A table-top robot arm stands on this foot, which carries its loads into a flat plate and takes in two supply connectors at the rear (90°), both M12 and each tightened with a socket wrench 22 mm across outside. Measured from the plate and the arm's axis, four M6 threads (45°, 135°, 225°, 315°) and two 6 mm dowels standing 7 mm proud (30°, 150°) lie at 67 mm radius; 60 mm up sits the first drive, with an 80 mm centring bore 4.7 mm deep, holes for eight 4 mm pins at 43 mm radius (45° steps, but 255° for 270°), a central socket for a 15 mm plug (the underside of its flange level with the drive's face, on M2.5 screws 11.5 mm from the axis at 0° and 10.5 mm at 180°), and a clamp that grips a 15° flank between radii 46 and 49.5 mm and reaches 9 mm down. An emergency stop brings 200 Nm of tilt and 170 Nm of twist; 40 are needed a year, for dry indoor use.

The loads are modest for a part this wide, so room for connectors and wiring shapes it. I turn it from 6061-T6, then mill the pockets and connector seats, tumble it to break the pocket edges, and anodise it.

The outside tapers from a 150 mm base to the clamp's neck. At the neck, 92 mm outside and 74 mm inside, 200 Nm gives under 5 MPa. The shoulder lies 9.3 mm below the top face, just clear of the clamp.

The hollow is 103 mm across behind the connectors. Their flat seats leave 4 mm of wall at the thinnest place, and room for the wrench. Four 12 mm slots, open outward and upward, let the M6 heads down to seats 8 mm above the plate.

A 4 mm web inside the pilot carries the central plug. The pin holes are reamed 0.01 mm under size for a light press.

The part in build123d (millimetres):

```python
"""Foot."""

from dataclasses import dataclass
from math import cos, hypot, radians, sin, tan
from build123d import *

PLATE_ROWS = (58, 67, 76)
FOOT_R, FOOT_RIM, FOOT_H, FOOT_BOLT_R, FOOT_SEAT, FOOT_POCKET = 75, 12, 60, PLATE_ROWS[1], 8, 12
FOOT_ROOM_R, FOOT_ROOM_H, FOOT_BAY_R, FOOT_BAY_Z, FOOT_BAY_H = 56, 14, 51.5, 22, 39
INLET_X, INLET_Y, INLET_Z, INLET_SEAT = 13, 57, 30, 23  # two M12 connectors at the rear, with room for a socket wrench
NECK, FLANGE_TIP, FLANGE_RISE, FLANK = 9.3, 2.5, 3.5, 15  # each flange is gauged over its flank to 0.01
FLANGE_ROOT = FLANGE_TIP + FLANGE_RISE * tan(radians(FLANK))
PILOT_H = 4.5
PILOT_LEAD = 0.8
PILOT_WALL = 3
WEB = 4
PLAY = 0.02
INDEX_IN = 6.5
LIGHT_PRESS = 0.01
RUN = 0.03
PLUG_HOLE_R = 7.75
PLUG_EARS = (-10.5, 11.5)
PLUG_TOP = 4.2
TAIL_H = 11.5
CASE_SPIGOT = 3
CASE_COVER = 4
INPUT_WALL = 3
REDUCER_GAP = 0.3
INPUT_DEPTH = 7
END_ROOM = 0.5
SNUG = 0.005
SHIELD_T = 4.5
EAR_T = 2
OVERHANG = 1
SENSOR_GAP = 0.3
SENSOR_H = 0.7
MOTOR_RING_SHIM = 0.5
TAIL_BEARING_W = 4
READER_T = 1
SPACER_L = 5
BOARD_T = 1.6
COVER_ROOM = 8
PITCH = {2.5: 0.45, 3: 0.5, 4: 0.7, 5: 0.8, 6: 1, 8: 1, 12: 1}  # M8 and M12 are the connectors' fine threads
CLEARANCE = {2.5: 2.9, 3: 3.4, 4: 4.5, 5: 5.5, 6: 6.6, 8: 9}
HEAD = {2.5: 4.5, 3: 5.5, 4: 7, 5: 8.5, 6: 10, 8: 13}


@dataclass(frozen=True)
class Size:
    """Sizes of the arm's drive and what joins it; the foot uses only r, pilot_r, index_d and index_angles, and what follows from them."""

    name: str
    r: float  # drum and elbow
    length: float  # drive, from face to face
    leg: float  # elbow, from its corner to each face
    ring_r: float  # ring on the cap
    ring_in: float
    lever_end: float  # degrees from the slit
    # the inside of the drive
    pilot_r: float
    index_d: int
    index_angles: tuple  # uneven, so that a module goes on one way only
    hub_r: float  # the reducer's output
    case_r: float
    spigot_r: float
    joint_z: float  # the reducer's case and the motor housing meet here, centred by the case's spigot
    front_z: float  # the motor's front bearing
    torques: tuple  # (rated, peak) of the joint, and the tilting moment that the reducer bears
    bearing: str
    journal_r: float
    bearing_r: float
    bearing_w: float
    boss_r: float  # round each motor bearing
    stator_r: float
    gap_r: float
    rotor_r: float
    stack: float
    winding: float
    can_r: float
    brake_r: float
    brake_l: float
    track_r: float  # between the two encoder rings
    post_r: float
    shield_screw_r: float
    tube_r: float
    sleeve_r: float
    tail_bearing: str
    tail_bearing_r: float
    screws: int  # between output flange and hub
    housing_screw: tuple  # (circle radius, count, length), through the drum's web and the reducer's case
    flange_screw_r: float

    tip_r = property(lambda s: s.r - 1.5)
    neck_r = property(lambda s: s.tip_r - FLANGE_RISE)
    index_r = property(lambda s: (s.neck_r + s.pilot_r) / 2)
    clamp_r = property(lambda s: s.r + 1.5)
    reducer_end = property(lambda s: s.joint_z + CASE_SPIGOT)
    hub_end = property(lambda s: s.reducer_end - CASE_COVER - REDUCER_GAP)
    input_floor = property(lambda s: s.reducer_end - INPUT_DEPTH)
    shaft_z = property(lambda s: s.input_floor + END_ROOM)
    front_end = property(lambda s: s.front_z + s.bearing_w)
    rotor_z = property(lambda s: s.front_end + 2)
    stack_z = property(lambda s: s.rotor_z - OVERHANG)
    stack_end = property(lambda s: s.stack_z + s.stack)
    rotor_end = property(lambda s: s.stack_end - OVERHANG)
    pocket_z = property(lambda s: s.stack_z - s.winding - 1)
    rear_z = property(lambda s: s.rotor_end + 1)
    can_end = property(lambda s: s.stack_end + s.winding + 2.5)
    brake_z = property(lambda s: s.can_end + SHIELD_T)
    brake_end = property(lambda s: s.brake_z + s.brake_l)
    shaft_end = property(lambda s: s.brake_z + 6)
    tail_z = property(lambda s: s.brake_end)
    sleeve_end = property(lambda s: s.tail_z + TAIL_BEARING_W)
    ring_z = property(lambda s: s.brake_end + 0.5)
    ring_seat = property(lambda s: s.sleeve_end + MOTOR_RING_SHIM)
    track_z = property(lambda s: s.brake_end + 7)
    tube_end = property(lambda s: s.track_z + 3.3)
    reader_z = property(lambda s: s.track_z + SENSOR_GAP + SENSOR_H)
    board_z = property(lambda s: s.reader_z + READER_T + SPACER_L)
    board_top = property(lambda s: s.board_z + BOARD_T)
    lid_z = property(lambda s: s.board_top + COVER_ROOM)
    tail_seat = property(lambda s: s.board_top + TAIL_H - PLUG_TOP - s.length)  # of a plug over the rear face
    board_r = property(lambda s: s.post_r + 3.25)
    cover_r = property(lambda s: s.pilot_r - 0.2)
    post_l = property(lambda s: s.reader_z - s.brake_z - EAR_T)
    input_bore = property(lambda s: s.journal_r - 0.5)
    input_r = property(lambda s: s.input_bore + INPUT_WALL)
    shaft_bore = property(lambda s: s.tube_r + 0.5)
    race_r = property(lambda s: s.journal_r + 0.32 * (s.bearing_r - s.journal_r))
    tail_lip_r = property(lambda s: (s.tube_r + s.tail_bearing_r) / 2 + 0.2)
    bearing_seat_r = property(lambda s: s.bearing_r + SNUG)
    brake_bore = property(lambda s: s.sleeve_r + 2.5)
    lead_r = property(lambda s: s.brake_r + 2)


LARGE = Size(
    name="Large", r=51, length=64, leg=62, ring_r=45, ring_in=37.5, lever_end=88,
    pilot_r=40, index_d=4, index_angles=(0, 45, 90, 135, 180, 225, 255, 315),
    hub_r=31.5, case_r=42.5, spigot_r=34, joint_z=47.5, front_z=55.5, torques=(87, 150, 220),
    bearing="6805", journal_r=12.5, bearing_r=18.5, bearing_w=7, boss_r=21,
    stator_r=34.5, gap_r=24.5, rotor_r=15, stack=20, winding=5, can_r=39.5, brake_r=30, brake_l=14, track_r=17.5, post_r=35.5, shield_screw_r=36.6,
    tube_r=10, sleeve_r=15, tail_bearing="6704", tail_bearing_r=13.5,
    screws=12, housing_screw=(38.5, 16, 40), flange_screw_r=27.5)
UP, DOWN = (Align.CENTER, Align.CENTER, Align.MIN), (Align.CENTER, Align.CENTER, Align.MAX)


def polar(r, angle):
    return r * cos(radians(angle)), r * sin(radians(angle))


def circle_of(r, count, start=0):
    return [polar(r, start + 360 * k / count) for k in range(count)]


def chamfered(outline):
    """An outline of (r, z) and (r, z, chamfer) corners, as plain points."""
    points = []
    for k, (r, z, *size) in enumerate(outline):
        if not size:
            points.append((r, z))
            continue
        for other in (outline[k - 1], outline[(k + 1) % len(outline)]):
            share = size[0] / hypot(other[0] - r, other[1] - z)
            points.append((r + (other[0] - r) * share, z + (other[1] - z) * share))
    return points


def half_section(outline, plane=Plane.XZ):
    with BuildSketch(plane) as sketch:
        Polygon(*chamfered(outline), align=None)
    return sketch.sketch


@dataclass
class Holes:
    """Like holes from the face at height z; way is 1 if they run up from it, -1 if down."""

    kind: str  # "drill", "flat" (with a flat floor), "tap" or "ream"
    d: float
    spots: list
    z: float
    way: int
    depth: float
    through: bool = False
    counterbore: tuple = ()  # (diameter, depth)

    pitch = property(lambda h: PITCH[h.d])
    pilot = property(lambda h: round(h.d - h.pitch, 2) if h.kind == "tap" else round(h.d - 0.2, 1) if h.kind == "ream" else h.d)
    drilled = property(lambda h: h.depth + (0 if h.through else 3 * h.pitch if h.kind == "tap" else 0.6 * (h.kind == "ream")))


def screw_holes(size, spots, z, way, depth, sunk=0):
    return Holes("drill", CLEARANCE[size], spots, z, way, depth, True, (HEAD[size] + 0.5, sunk) if sunk else ())


def drill(*tables, on=Location()):
    """Cuts the holes out of the part that is being built."""
    for h in tables:
        steps = [(h.d, h.depth)]
        if h.drilled > h.depth:
            steps.append((h.pilot, h.drilled))
        if h.counterbore:
            steps.append(h.counterbore)
        for d, depth in steps:
            with Locations(*[on * Pos(x, y, h.z) for x, y in h.spots]):
                Cylinder(d / 2, depth, align=UP if h.way > 0 else DOWN, mode=Mode.SUBTRACT)


def male_flange(s, z):
    return [(s.neck_r, z - FLANGE_ROOT), (s.tip_r, z - FLANGE_TIP), (s.tip_r, z, 0.3), (s.pilot_r - PLAY, z), (s.pilot_r - PLAY, z + PILOT_H, PILOT_LEAD)]


def plug_seat(s, z):
    """The web inside the pilot."""
    return [(s.pilot_r - PILOT_WALL, z + PILOT_H, 0.3), (s.pilot_r - PILOT_WALL, z), (PLUG_HOLE_R, z, 0.3), (PLUG_HOLE_R, z - WEB)]


PLUG_SPOTS = [(x, 0) for x in PLUG_EARS]


def plug_holes(z):
    return Holes("tap", 2.5, PLUG_SPOTS, z, -1, WEB, True)


def index_spots(s):
    return [polar(s.index_r, angle) for angle in s.index_angles]


def male_holes(s, z):
    return Holes("ream", s.index_d - LIGHT_PRESS, index_spots(s), z, -1, INDEX_IN)


def foot_outline():
    s, shoulder = LARGE, FOOT_H - NECK
    return [(FOOT_ROOM_R, 0, 0.5), (FOOT_R, 0, 0.5), (FOOT_R, FOOT_RIM), (s.r, shoulder), (s.neck_r, shoulder), *male_flange(s, FOOT_H),
            *plug_seat(s, FOOT_H), (s.pilot_r - 3, FOOT_H - WEB), (s.pilot_r - 3, shoulder - 3), (FOOT_BAY_R, FOOT_BAY_H), (FOOT_BAY_R, FOOT_BAY_Z), (FOOT_ROOM_R, FOOT_ROOM_H)]


FOOT_BOLTS, FOOT_DOWELS = circle_of(FOOT_BOLT_R, 4, 45), circle_of(FOOT_BOLT_R, 3, 30)[:2]
INLET_HOLES = Holes("tap", 12, [(-INLET_X, INLET_Z), (INLET_X, INLET_Z)], INLET_Y, -1, 17, True)
REAR = Location(Plane((0, 0, 0), x_dir=(-1, 0, 0), z_dir=(0, 1, 0)))


def foot_holes():
    return [male_holes(LARGE, FOOT_H), plug_holes(FOOT_H), screw_holes(6, FOOT_BOLTS, 0, 1, FOOT_SEAT), Holes("ream", 6 + RUN, FOOT_DOWELS, 0, 1, 8)]


with BuildPart() as part:
    revolve(half_section(foot_outline()), Axis.Z)
    with BuildSketch(Plane.XY.offset(FOOT_SEAT)):
        with PolarLocations(FOOT_BOLT_R + 10, 4, 45):
            SlotCenterToCenter(20, FOOT_POCKET)
    extrude(amount=FOOT_H, mode=Mode.SUBTRACT)
    drill(*foot_holes())
    drill(INLET_HOLES, Holes("drill", INLET_SEAT, INLET_HOLES.spots, INLET_Y, 1, 20), on=REAR)

result = part.part
```
